- Carries five controls on a cabinet's side wall and comes off with them for wiring. Hosed daily, 30 a year.
- Datum: cabinet's lower back edge; f forward, z up.
- Window corners (f, z): 28, 324; 135, 324; 135, 403; 90, 424; 28, 424.
- M6 studs at 18, 314; 145, 314; 145, 410; 18, 434, each with a seat 2.6 off the wall. A 4 mm foam gasket goes between.
- Wall: f 0 to 165. The roof slopes 25°, 26 mm square above the window's sloping edge.
- Controls: 22.3 mm holes with a key notch 3.2 wide, 24.1 across hole and notch.
- Isolator: handle 46, block 43 square. Speed knob: 29.5, block 30 square. Three buttons: 29.5, blocks 30 wide, 40 high.
- All blocks must pass through the window.

The window sets the layout. Isolator and speed knob share the upper row, 43 mm apart; the three buttons sit 50 mm below, at 34 mm spacing. Every block then clears its neighbours by 4 mm or more and passes the window's edge, by just over 1 mm at the sloping corner.

I cut the plate from 3 mm stainless 304 sheet by laser. One cut makes the outline, the four 6.6 mm stud holes and the keyed holes, whose notches stop a control from turning under a wet glove. At 3 mm the plate stays flat between studs up to 129 mm apart.

Its edge follows the window 22 mm further out, which gives the gasket a broad land and takes in the studs. The sloping edge passes under the roof with nearly 4 mm to spare. Nuts pull the plate down onto the stud seats, so the gasket is always squeezed from 4 to 2.6 mm, however hard they are tightened.

CAD program (OpenSCAD, mm):

```openscad
// Control plate. Carries the isolator and the controls, which are wired outside the cabinet and come out with it for service
// x = 0 is the plate's back face; y and z start at the cabinet's lower back edge, and y points backward: y = -f

$fn = 96;

MEDIUM_SHEET = 3;
CLEAR = 6.6;  // M6
CONTROLS = [[-53, 398], [-96, 398], [-48, 348], [-82, 348], [-116, 348]];  // isolator, speed, reset, start, stop: y and z
WINDOW = [[-135, 324], [-28, 324], [-28, 424], [-90, 424], [-135, 403]];  // in the wall under that plate
WINDOW_STUDS = [[-145, 314], [-18, 314], [-18, 434], [-145, 410]];
WINDOW_RIM = 22;
WINDOW_CORNER = 10;
CONTROL_HOLE = 22.3;
CONTROL_NOTCH = [3.2, 24.1];

// An outline so far round the opening for the controls.
module window(rim, corner) {
    offset(r = corner)
        offset(delta = rim - corner)
            polygon(WINDOW);
}

module control_hole() {
    circle(d = CONTROL_HOLE);
    translate([-CONTROL_NOTCH[0] / 2, 0])
        square([CONTROL_NOTCH[0], CONTROL_NOTCH[1] - CONTROL_HOLE / 2]);
}

rotate([90, 0, 90])
    linear_extrude(MEDIUM_SHEET)
        difference() {
            window(WINDOW_RIM, WINDOW_CORNER);
            for (p = WINDOW_STUDS)
                translate(p) circle(d = CLEAR);
            for (p = CONTROLS)
                translate(p) control_hole();
        }
```
